The rod of a short-stroke air cylinder carries 104 N of push to the work, about 450 N when a returning load is stopped, and 10 N across its tip. With the rod in, its tip stands 4 mm in front of the housing, and the shoulder that takes the piston lies 17.25 mm behind the housing's front face. The stroke is 5 mm.

It slides in a 6 mm polymer bush, 3 to 7 mm behind that face, and under a wiper edge at 0.8 mm. Behind the shoulder come two piston parts with 3.5 mm bores, 11.35 mm long together, then a 0.8 mm washer and an M3 nut, 2.4 mm high, tightened to 0.4 N·m. An O-ring seals on the rod from 3.8 to 5.1 mm behind the shoulder. A 5 mm spanner must be able to hold the rod from the front. Halls are dusty, from -20 to +80 °C; 10,000 a year.

Bush and wiper want a smooth surface that doesn't rust, so I take stainless 303, which also turns well. Ground bar is turned at both ends, milled for the flats and ground centreless to 5.96 mm, which leaves 0.04 mm in the bush.

The shank is 21.25 mm long. Its 5 mm flats are 2.6 mm long, so they end 1.4 mm before the housing and never reach the wiper.

The stub is 3.47 mm, which centres both piston parts and has no thread under the O-ring. It drops to M3 through a relief of 2.3 × 1.1 mm, and the thread starts 1 mm ahead of the nut's face, so the nut can clamp fully. The nut's preload is 0.4 / (0.2 × 0.003) = 667 N, or 160 MPa in the relief. Push and rear landing go through the shoulder and don't load that neck. The end stands 0.5 mm past the nut.

CAD program (OpenSCAD, mm):

```openscad
// Piston rod. z = 0 is its tip, and it runs toward -Z. With the rod in, the housing's front face is at z = -4.

$fn = 96;
eps = 0.01;

CHAMFER = 0.3;  // at the thread's end
LENGTH = 35.5;
LEAD_ANGLE = 30;
REAR_WALL = 3.5;
ROD_D = 6;
ROD_PLAY = 0.04;  // in the bush
ROD_OUT = 4;
FLATS = 5;  // for a 5 mm spanner
FLATS_LENGTH = 2.6;
TIP_CHAMFER = 0.25;
STUB_D = 3.5;
STUB_PLAY = 0.03;
THREAD_D = 3;  // M3
THREAD_OUT = 0.5;  // past the nut
THREAD_OVERLAP = 0.2;  // the thread reaches into the piston
RELIEF_D = 2.3;
RELIEF_WIDTH = 1.1;
NUT_HEIGHT = 2.4;
WASHER_THICK = 0.8;
MAGNET_LENGTH = 3;
MAGNET_PLAY = 0.15;  // in bore and length, so that the nut never loads it
FLANGE = 0.8;
SEAL_SEAT_LENGTH = 2.6;
COLLAR = 2;
GUIDE_LENGTH = 5;
REAR_BUFFER_HEIGHT = 2.6;
HUB_LENGTH = MAGNET_LENGTH + MAGNET_PLAY;
GUIDE_LAND = (GUIDE_LENGTH - MAGNET_LENGTH) / 2;
PISTON_LENGTH = HUB_LENGTH + GUIDE_LAND + FLANGE + SEAL_SEAT_LENGTH;
DISC_LENGTH = COLLAR + FLANGE + GUIDE_LAND;
FLOOR_DEPTH = LENGTH - REAR_WALL;
NUT_DEPTH = FLOOR_DEPTH - REAR_BUFFER_HEIGHT;
WASHER_DEPTH = NUT_DEPTH - WASHER_THICK;
PISTON_DEPTH = WASHER_DEPTH - PISTON_LENGTH;
SHOULDER_DEPTH = PISTON_DEPTH - DISC_LENGTH;
STUB_FIT_D = STUB_D - STUB_PLAY;
SHANK_D = ROD_D - ROD_PLAY;
SHANK_LENGTH = ROD_OUT + SHOULDER_DEPTH;
THREAD_START = ROD_OUT + WASHER_DEPTH - THREAD_OVERLAP;
ROD_LENGTH = ROD_OUT + NUT_DEPTH + NUT_HEIGHT + THREAD_OUT;

// The half section of a round piece, from corners given as [diameter, z].
module half_section(corners) {
    polygon([for (c = corners) [c[0] / 2, c[1]]]);
}

// How long a lead-in is that narrows by step a side.
function lead_length(step) = step / tan(LEAD_ANGLE);

stub_end = THREAD_START - RELIEF_WIDTH;

module outline() {
    half_section([
        [0, 0],
        [SHANK_D - 2 * TIP_CHAMFER, 0],
        [SHANK_D, -TIP_CHAMFER],
        [SHANK_D, -SHANK_LENGTH],
        [STUB_FIT_D, -SHANK_LENGTH],
        [STUB_FIT_D, -stub_end + lead_length((STUB_FIT_D - THREAD_D) / 2)],
        [THREAD_D, -stub_end],
        [RELIEF_D, -stub_end],
        [RELIEF_D, -THREAD_START],
        [THREAD_D, -THREAD_START],
        [THREAD_D, -ROD_LENGTH + CHAMFER],
        [THREAD_D - 2 * CHAMFER, -ROD_LENGTH],
        [0, -ROD_LENGTH]
    ]);
}

difference() {
    rotate_extrude() outline();

    // the spanner flats
    for (side = [0, 1])
        mirror([0, side, 0])
            translate([-ROD_D, FLATS / 2, -FLATS_LENGTH])
                cube([2 * ROD_D, ROD_D, FLATS_LENGTH + eps]);
}
```
